Neighbouring cells in a 48 V battery are joined in series by short conductors on their poles. This is that conductor.

- Two flat aluminium poles, 16 mm in diameter and 51 mm apart, stand 3 mm above the cell tops.
- It carries 100 A at peak. Current density should stay under 2.1 A/mm².
- The cells swell and shift, so the pole spacing may change by about 0.3 mm. The poles must not be levered.
- The joint to the poles is permanent, and whoever makes it must be able to find their centres.
- Each conductor also needs a place for an M3 stud for a voltage-sensing wire, clear of both poles.
- An insulating film lies 10 mm above the poles. The next conductor in line is centred 102 mm away.
- Yearly need: 52,000.

The poles are aluminium and the joint is permanent, so 1050 aluminium can be laser welded straight onto them. A progressive die suits 52,000 a year. The bars are deburred, annealed and left bare for the weld.

The strip is 30 × 2 mm. At the 3 mm stud hole 27 × 2 = 54 mm² remains, which is 1.85 A/mm² at 100 A. The bar is 77 mm long and reaches 13 mm past each pole centre, so it covers the whole 16 mm pole. The next bar is 25 mm away.

A hump in the middle rises 6 mm, with a 5 mm top and two slopes that each run 5 mm. It gives when the spacing changes. A straight bar would pass that movement to the welds as a direct pull.

A hump of 2 mm is too stiff for that. In half-hard 1050, which yields at about 100 MPa, it springs only about 0.03 mm of the 0.3 mm. Then it yields and loads the poles and welds with about 2.5 kN, against 6 kN for a straight bar. So the hump is 6 mm high and the bar is annealed after forming. At 30 MPa a bend then yields at 30 × 2² / 4 × 30 = 900 N mm, so the hump gives at 2 × 900 / 6 = 300 N, and stays under about 0.5 kN as it hardens. Its top stands 8 mm above the poles, 2 mm below the film.

A 4 mm hole over each pole centre lets the welder find it. The stud hole lies 10 mm inward and 10 mm sideways from one pole, outside its rim.

The part in CadQuery (millimetres):

```python
"""Busbar."""

import math

import cadquery as cq

CELL_T = 50
CELL_GAP = 1
CELL_PITCH = CELL_T + CELL_GAP
BAR_W, BAR_T, BAR_END, HUMP_H, HUMP_TOP, HUMP_RUN = 30, 2, 13, 6, 5, 5  # annealed after forming, so that the hump gives
BAR_R = 3
SIGHT_HOLE = 4
STUD_D = 3
STUD_OFF = 10
BOTH = (-1, 1)

span = CELL_PITCH
end = span / 2 + BAR_END
top = BAR_T + HUMP_H

# the bends' corners lie this far either side of the middle line's corners
miter = BAR_T / 2 * math.tan(math.atan2(HUMP_H, HUMP_RUN) / 2)
crest = HUMP_TOP / 2
foot = crest + HUMP_RUN

upper = [(crest + miter, top), (foot + miter, BAR_T), (end, BAR_T)]
lower = [(end, 0), (foot - miter, 0), (crest - miter, HUMP_H)]
right = upper + lower
left = [(-x, z) for x, z in reversed(right)]


def bend_edges(body, *heights):
    """The sharp edges across the hump at the given heights."""
    return body.edges("|Y").filter(
        lambda e: abs(e.Center().x) < span / 2
        and any(abs(e.Center().z - z) < 1e-4 for z in heights)
    )


bar = cq.Workplane("XZ").polyline(right + left).close().extrude(BAR_W / 2, both=True)
bar = bend_edges(bar, 0, top).fillet(2 * BAR_T)  # outside of the bends
bar = bend_edges(bar, BAR_T, HUMP_H).fillet(BAR_T)  # inside of the bends
bar = bar.edges("|Z").fillet(BAR_R)

bar = (
    bar.faces(">Z").workplane(origin=(0, 0, 0))
    .pushPoints([(s * span / 2, 0) for s in BOTH])
    .hole(SIGHT_HOLE)
)
bar = (
    bar.faces(">Z").workplane(origin=(0, 0, 0))
    .pushPoints([(span / 2 - STUD_OFF, STUD_OFF)])
    .hole(STUD_D)
)

result = bar
```
